When a toy quadcopter stands on the ground, its propeller must not sink onto the pod. Something on the rotor shaft has to hold it up, and must not brake the shaft in flight.

Measured upward from the top face of the upper bronze bush:
- The bush's flange is 5 mm across; its bore opens to 2.4 mm at the face.
- The shaft is 1.96 mm steel, turning at up to 4,600 rpm.
- The propeller hub's lower face is at 8.2 mm at rest, and rises 0.4 mm in flight. It is 6.3 mm across, with a bore mouth of 3.0 mm.
- The pod's roof surrounds the shaft from 0.6 to 1.5 mm, with a hole of 5.4 mm.
- Load: a rotor of about 3 g, plus knocks from above.
- Fitted by hand, dropped over the shaft. No oil.
- Yearly need: 400,000.

A loose sleeve does this job: it carries the propeller at rest and has 0.4 mm of freedom in flight. Acetal slides on steel and bronze without oil.

The length is 8.2 mm, the whole distance from bush to hub. The outside is 3.9 mm at the middle and tapers to 3.8 mm at the ends. That leaves about 0.8 mm all round in the roof's hole, and the ends still reach past the hub's 3.0 mm bore mouth, so they bear on a ring about 0.4 mm wide.

The bore is 2.1 mm at its tightest, in the middle, and opens toward both ends. The shaft can't bind in it.

Both halves are alike, with a lead-in of 0.3 mm at each end. It can be dropped on either way up, and the taper from the middle lets the mould part there.

The part in OpenSCAD (millimetres):

```openscad
// Shaft spacer.

$fn = 96;

DRAFT = 0.5;
BOSS_DRAFT = 0.75;
TUBE_TOP = 10.5;
FLANGE_T = 0.5;
SPACER_Z = TUBE_TOP + FLANGE_T;
SPACER_D = 3.9;
SPACER_BORE = 2.1;
LEAD_IN = 0.3;
HUB_FOOT = 19.2;

function lean(height, angle = DRAFT) = abs(height) * tan(angle);

// A round post or hole, d across at z = 0, that narrows toward its top.
module post(height, d, draft = DRAFT) {
    cylinder(h = height, r1 = d / 2, r2 = d / 2 - lean(height, 1) * tan(draft) / tan(1));
}

// The lead-in of a hole of d whose mouth, at z, looks up.
module funnel(z, d, size = LEAD_IN) {
    translate([0, 0, z - size - 0.1])
        cylinder(h = size + 0.2, r1 = d / 2 - 0.1, r2 = d / 2 + size + 0.1);
}

module both_ends() {
    children();
    mirror([0, 0, 1]) children();
}

// A loose sleeve between the upper bush and the propeller's hub, alike at both ends.
//
// z = 0 is its middle, 4.1 mm above the bush's top face. TUBE_TOP and HUB_FOOT
// are heights above the seam between the pod's shells.
module shaft_spacer() {
    half = (HUB_FOOT - SPACER_Z) / 2;
    difference() {
        both_ends() post(half, SPACER_D, BOSS_DRAFT);
        both_ends() {
            post(half, SPACER_BORE, -DRAFT);
            funnel(half, SPACER_BORE);
        }
    }
}

shaft_spacer();
```
